Where a servo motor's power lead enters its plastic outlet, something must seal the gap and hold the lead. Lengths x run inward from the outlet's front face, heights z from its open underside.
- Lead: round, 6.5 mm, along x at z = 5 mm, jacket ending at x = 5 mm
- Outlet's wall: 2 mm thick, with an arch-shaped opening, 8.8 mm wide, round at the top about z = 5 mm and open at the underside
- Room behind the wall: 17 mm wide, 10 mm high
- A flat foam gasket closes the underside at z = 0, from x = 0 inward. It is pressed to 1 mm on the motor's flat side, which runs on in front of the outlet at z = -1 mm
- A cable tie 3.6 mm wide must be able to grip the lead through this part, outside the outlet
- The lead is bent and tugged during installation; IP67; up to 105 °C

The motor sells 20,000 a year.

One soft piece has to seal against the lead, the arch and the flat gasket, so I mould it in silicone, which keeps its spring at 105 °C.

Its neck copies the arch at 9 mm, 0.1 mm a side larger than the opening, and has a flat foot on the gasket. Fastening the outlet down squeezes the neck onto the lead. The bore is 6.1 mm, so it already grips by 0.2 mm a side.

A tug either way must not pull it through. Inside the wall stands a lip 14 mm wide, 10 mm high and 2.5 mm thick, which fills the room's height; outside is a collar 12 mm wide and 1.5 mm thick. The neck between them is 2.2 mm long for the 2 mm wall.

A nose 8.8 mm across runs on 6.5 mm beyond the collar. It gives the tie its seat and eases the lead's bend at the wall.

CAD program (build123d, mm):

```python
"""Lead bush. Built in the power outlet's frame: a neck in the outlet's wall, a lip on each side of it and a nose round the lead."""

from build123d import *

OUTLET_WALL = 1.5
OUTLET_LAND = 2  # the outer walls, which press the gasket
POWER_BOX = (21.2, 11.5)
BUSH_D, BUSH_Z, BUSH_NOSE, BUSH_LIP, BUSH_LIP_T = 9, 5, 8, 2.5, 2.5
BUSH_COLLAR = (12, 1.5)  # width and thickness of the lip before the wall
BUSH_GRIP = 0.2
POWER_D = 6.5
FROM_X = (Align.MIN, Align.CENTER, Align.MIN)


def arch(x, grow=0):
    """The neck's arch, in the plane at x; grow adds to its radius, for the collar."""
    with BuildSketch(Plane.YZ.offset(x)) as outline:
        with Locations((0, BUSH_Z)):
            Circle(BUSH_D / 2 + grow)
        Polygon(*[(y * (BUSH_D / 2 + grow + (z == 0) * 0.1), z) for y, z in ((-1, 0), (1, 0), (1, BUSH_Z), (-1, BUSH_Z))], align=None)
    return outline.sketch


behind = OUTLET_LAND + 0.2
with BuildPart() as bush:
    extrude(arch(0), amount=behind)
    with Locations((behind, 0)):
        Box(BUSH_LIP_T, BUSH_D + 2 * BUSH_LIP, POWER_BOX[1] - OUTLET_WALL, align=FROM_X)
    extrude(arch(0, (BUSH_COLLAR[0] - BUSH_D) / 2), amount=-BUSH_COLLAR[1])
    with BuildSketch(Plane.YZ), Locations((0, BUSH_Z)):
        Circle(BUSH_D / 2 - 0.1)
    extrude(amount=-BUSH_NOSE)
    with BuildSketch(Plane.YZ), Locations((0, BUSH_Z)):
        Circle(POWER_D / 2 - BUSH_GRIP)
    extrude(amount=BUSH_NOSE, both=True, mode=Mode.SUBTRACT)

result = bush.part
```
